A powered prosthetic thumb ends in this piece, which presses on objects through a bonded rubber pad 1.6 mm thick. Its hinge is the datum: the thumb's 13 mm wide tongue, rounded to a 4.5 mm radius, holds bushes for a 3 mm pin, and a 2 mm thick strut with a 5.2 mm eye works on a 2 mm pin 8.6 mm toward the thumb's back and 1.5 mm toward its root, turning the piece by 35°. A 50 N push at its end, 33 mm out, loads the strut with about 220 N, fingers and cloth must not be caught in the joint, and 200 are made a year.

The bushes are in the tongue, so this side holds the pins fast. I print the tip in PA12 and ream its holes in a jig, 0.03 mm under size, so both pins stay put by their grip.

A pocket 13.4 mm wide straddles the tongue. The cheeks beside it leave more than 4 mm of nylon round each end of the hinge pin. The strut's pin lies behind the pocket in solid material, split only by a 2.6 mm slot for the strut. With a pin 18 mm long, 220 N spreads over 15.4 x 2 mm, about 7 MPa.

The slot is cut as part of a circle of 11.7 mm radius round the hinge, just clear of the eye. It doesn't break through the back, so a thin hood covers the moving eye and keeps cloth out. The palm side is set back by 1.6 mm for the pad, and from 21 mm out so are the flanks and the back, because the pad caps the whole end. The body narrows to a rounded end that can pick up small things.

CAD program (build123d, mm):

```python
"""Thumb tip."""

import functools
import math
from bisect import bisect
from itertools import accumulate
from build123d import *

PIVOT_D = 3
PIN_D = 2
NYLON_PRESS = 0.03
STRUT_SLOT = 2.6
PAD_T = 1.6
THUMB_STRUT_END = (8.6, -1.5)
THUMB_TIP_ROWS = [(-13, -9.5, 9.5, -7, 12, 2.4, 3, 2), (4, -11.5, 11.5, -7, 13, 2.6, 3, 2.5), (16, -11, 11, -7, 12.5, 2.5, 2.6, 2.5), (33, -8.5, 8.5, -4.5, 10, 2.3, 2.3, 3)]
THUMB_TIP_END = 10
THUMB_TONGUE_W = 13
THUMB_HOOD_R = 11.7
THUMB_TIP_SIDE = [(-8, 40), (-8, -5.5, 7), (8.8, -9), (13.5, -2.7, 12), (13.5, 40)]
THUMB_TIP_ROOM = [(-13, -13), (-13, 1.5), (-4.6, 1.5), (1.3, 11.7, 4.9), (10.2, -13)]
THUMB_PAD_SIDE = [(-12, 12), (0.5, 12, 5), (1.5, 21, 3), (16, 21), (16, 44), (-12, 44)]
X = Vector(1, 0, 0)


def path(corners, closed=True):
    """A wire through the corners, each rounded by its radius."""
    spots, edges, ends = [Vector(*c[:2]) for c in corners], [], []
    for k, corner in enumerate(corners):
        here = spots[k]
        if len(corner) < 3:
            ends.append((here, here))
            continue
        a, b = (spots[k - 1] - here).normalized(), (spots[(k + 1) % len(spots)] - here).normalized()
        half = math.acos(a.dot(b)) / 2
        ends.append((here + a * (corner[2] / math.tan(half)), here + b * (corner[2] / math.tan(half))))
        edges.append(Edge.make_three_point_arc(ends[-1][0], here + (a + b).normalized() * (corner[2] / math.sin(half) - corner[2]), ends[-1][1]))
    edges += [Edge.make_line(p[1], q[0]) for p, q in zip(ends, ends[1:] + ends[:closed]) if (p[1] - q[0]).length > 1e-6]
    return Wire.combine(edges)[0]


def outline(corners):
    face = Face(path(corners))
    return face if face.normal_at().Z > 0 else -face


def rect(u0, u1, v0, v1, *radius):
    return [(u0, v0, *radius), (u1, v0, *radius), (u1, v1, *radius), (u0, v1, *radius)]


def across(corners, width, mode=Mode.ADD, plane=Plane.XY):
    """Extrudes an outline to both sides of its plane."""
    extrude(plane * outline(corners), amount=width / 2, both=True, mode=mode)


def pin_holes(d, *spots):
    with Locations(*spots):
        Cylinder(d / 2, 60, mode=Mode.SUBTRACT)


def section(y, z0, z1, x0, x1, above, below, mid):
    """The outline of a sculpted body at one row; a fullness of 2 is an ellipse, 6 is nearly square."""
    z, half, edges = (z0 + z1) / 2, (z1 - z0) / 2, []
    for high, power in ((x1 - mid, above), (x0 - mid, below)):
        turns = [k * math.pi / 200 for k in range(201)]
        fine = [(mid + high * round(math.sin(t), 9) ** (2 / power), y, z + half * math.copysign(abs(math.cos(t)) ** (2 / power), math.cos(t))) for t in turns]
        run = [0, *accumulate(math.dist(a, b) for a, b in zip(fine, fine[1:]))]
        spots = [(bisect(run, s := run[-1] * k / 14) - 1, s) for k in range(1, 14)]
        inner = [Vector(fine[i]) + (Vector(fine[i + 1]) - Vector(fine[i])) * ((s - run[i]) / (run[i + 1] - run[i])) for i, s in spots]
        ways = [X * math.copysign(run[-1] / 14, side * high) for side in (1, -1)]
        edges.append(Edge.make_spline([Vector(fine[0]), *inner, Vector(fine[-1])], ways, parameters=list(range(15)), scale=False))
    return Wire(edges)


def rounded(row, depth, dome):
    """Rows that close an end over that depth, as a dome or flat with a round edge."""
    y, z0, z1, x0, x1, above, below, mid = row
    z, out = (z0 + z1) / 2, []
    for f in (0.12, 0.2, 0.3, 0.4, 0.5, 0.6, 0.7, 0.8, 0.87, 0.93, 0.97, 0.99, 1):
        share, edge = (f, 0) if dome else (1, abs(depth) * (1 - f))
        out.append((y + depth * (1 - math.sqrt(1 - f * f)), z + (z0 - z) * share + edge, z + (z1 - z) * share - edge, mid + (x0 - mid) * share + edge, mid + (x1 - mid) * share - edge, above, below, mid))
    return out


def even(rows, count=26):
    """Rows at even steps, on curves that pass through the given ones and never overshoot them."""
    steps = [math.hypot(b[0] - a[0], max(abs(v - u) for u, v in zip(a[1:5], b[1:5]))) for a, b in zip(rows, rows[1:])]
    rates = [[(v - u) / h for u, v in zip(a, b)] for a, b, h in zip(rows, rows[1:], steps)]
    slopes = [rates[0], *([2 * p * q / (p + q) if p * q > 0 else 0 for p, q in zip(a, b)] for a, b in zip(rates, rates[1:])), rates[-1]]
    out = []
    for i in range(count):
        s, k = i * sum(steps) / (count - 1), 0
        while k < len(steps) - 1 and s > steps[k]:
            s, k = s - steps[k], k + 1
        t, h = s / steps[k], steps[k]
        out.append([(1 + 2 * t) * (1 - t) ** 2 * a + t * (1 - t) ** 2 * h * p + t * t * (3 - 2 * t) * b + t * t * (t - 1) * h * q for a, b, p, q in zip(rows[k], rows[k + 1], slopes[k], slopes[k + 1])])
    return out


def sculpted(rows, wall=0.0, start=0.0, end=0.0, dome=True):
    """A smooth solid along y, closed over the depths start and end. With a wall: the room inside, which runs past an open end."""
    near = [(rows[max(k - 1, 0)], rows[min(k + 1, len(rows) - 1)]) for k in range(len(rows))]
    rows = [(r[0], *(r[i] + wall * math.hypot(1, (b[i] - a[i]) / (b[0] - a[0])) * (1 if i % 2 else -1) for i in range(1, 5)), *r[5:]) for r, (a, b) in zip(rows, near)]
    for side, depth in ((1, start), (-1, end)):
        first, *rest = rows[::side]
        first = (first[0] + side * (wall if depth else -bool(wall)), *first[1:])
        rows = ((rounded(first, side * max(depth - wall, 1), dome) if depth else [first]) + rest)[::side]
    return Solid.make_loft([section(*r) for r in even(rows)])


@functools.cache
def thumb_tip_body(wall=0.0):
    return sculpted(THUMB_TIP_ROWS, wall, end=THUMB_TIP_END)


def prism(corners, width, plane=Plane.XY):
    return Solid.extrude(plane.offset(-width / 2) * outline(corners), plane.z_dir * width)


with BuildPart() as tip:
    add(thumb_tip_body())
    add(prism(THUMB_PAD_SIDE, 40) - thumb_tip_body(PAD_T), mode=Mode.SUBTRACT)
    across(THUMB_TIP_SIDE, 40, Mode.INTERSECT)
    across(THUMB_TIP_ROOM, THUMB_TONGUE_W + 0.4, Mode.SUBTRACT)
    with BuildSketch() as slot:
        Circle(THUMB_HOOD_R)
        add(outline(rect(0, 20, -20, 2)), mode=Mode.INTERSECT)
    extrude(slot.sketch, amount=STRUT_SLOT / 2, both=True, mode=Mode.SUBTRACT)
    pin_holes(PIVOT_D - NYLON_PRESS, (0, 0))
    pin_holes(PIN_D - NYLON_PRESS, THUMB_STRUT_END)

result = tip.part
```
